In a drone's battery, neighbouring cells are joined in series through their upright metal tabs, each 2 mm thick and 26 mm wide, whose middles stand 14.3 mm apart and whose top edges are level. Each joint carries 230 A in hover and 480 A at full thrust, also takes a thin soldered sense lead, and is later potted over. The next joint in the same row has its centre 28.6 mm away and must stay insulated from it, and 3,400 are needed a year.

The joint is potted and can hardly shed heat, so its resistance must be small. I use copper, 2 mm thick and as wide as the tabs, 26 mm. Its 52 mm² carries 4.4 A/mm² in hover. Over the 14.3 mm between tabs the resistance is about 5 µΩ, which makes 0.25 W in hover and 1.1 W at full thrust.

It lies flat on the tabs' top edges and is welded to them from above. The length is 22.3 mm, so it runs 4 mm past the middle of each tab and leaves room for the weld and some scatter in the cells. From the next link in the row it stays 28.6 − 22.3 = 6.3 mm clear, which the potting fills.

The plate is cut by laser. Its corners are rounded 2 mm and it is tumbled, because a burr could cut a sense lead's insulation. The flat top takes that lead's solder.

The part in CadQuery (millimetres):

```python
"""Cell link."""

import cadquery as cq

CELL = (12.8, 90, 284)
CELL_TAB_W = 26
LINK_T = 2
SPACER_T = 1.5
CELL_PITCH = CELL[0] + SPACER_T

result = (
    cq.Workplane("XY")
    .rect(CELL_PITCH + 2 * 4, CELL_TAB_W)
    .extrude(LINK_T)
    .edges("|Z")
    .fillet(2)
)
```
